- Two per robot, 400 a year: one ties the arm's cable harness where it leaves the turning joint, the other ties the supply cable to the cabinet floor.
- Datum for the harder place: the harness axis, vertical, and the top of a cast pad, z = 0.
- Harness: 36 mm across. It must be held on its axis by a 4.8 mm cable tie, 40 mm above the pad.
- Pad: 44 to 69 mm from the axis and 28 mm wide, with two M4 threads 56 mm from the axis, 14 mm apart.
- A fixed tube 55 mm across ends 5 mm below pad level round the harness; nothing may touch it.
- The floor has the same two threads.
- Load: 30 N sideways at the tie, with the harness twisting ±180°.
- Dry, some grease.

The pad stops 44 mm from the axis but the harness surface is at 18 mm, so the anchor has to bridge that gap above the fixed tube. A plain angle does it: a 28 × 48 mm foot reaching inward, and an upright at its inner end that just touches the harness.

It is laser-cut and folded from 2 mm galvanised sheet. At the bend, 30 N × 40 mm on a section of 28 × 2² / 6 mm³ gives 64 MPa, which mild sheet carries.

The upright is 62 mm high, so the tie sits well below its top. It has no notches; the tie holds by its own tension. Tumbling takes the sharp edges off, since the tie and the moving cables bear on them.

Two 4.5 mm holes near the foot's outer end meet the M4 threads, so the same piece serves on the floor.

CAD program (OpenSCAD, mm):

```openscad
// Cable anchor. The foot's underside lies on the pad's top, z = 0, with its middle on the origin; the harness axis stands at x = 0, y = -42.

$fn = 96;
eps = 0.01;

CLEAR_M4 = 4.5;

ANCHOR_W = 28;
ANCHOR_L = 48;
ANCHOR_H = 62;
ANCHOR_T = 2;
ANCHOR_SCREWS = [[-7, 14], [7, 14]];


function arc(centre, r, start, end, n = $fn / 4) =
    [for (i = [0:n]) let (a = start + (end - start) * i / n) centre + r * [cos(a), sin(a)]];


// A sheet on z = 0, wide x high outside, with a flange folded up at -Y; the inner radius is one thickness.
module fold(wide, high, t, height) {
    bend = [-high / 2 + 2 * t, 2 * t];
    rotate([90, 0, 90])
        linear_extrude(wide, center = true)
            polygon(concat(
                [[high / 2, 0], [high / 2, t]],
                arc(bend, t, 270, 180),
                [[-high / 2 + t, height], [-high / 2, height]],
                arc(bend, 2 * t, 180, 270)
            ));
}


module through(spots, d, t) {
    for (p = spots)
        translate([p[0], p[1], -eps])
            cylinder(d = d, h = t + 2 * eps);
}


difference() {
    fold(ANCHOR_W, ANCHOR_L, ANCHOR_T, ANCHOR_H);
    through(ANCHOR_SCREWS, CLEAR_M4, ANCHOR_T);
}
```
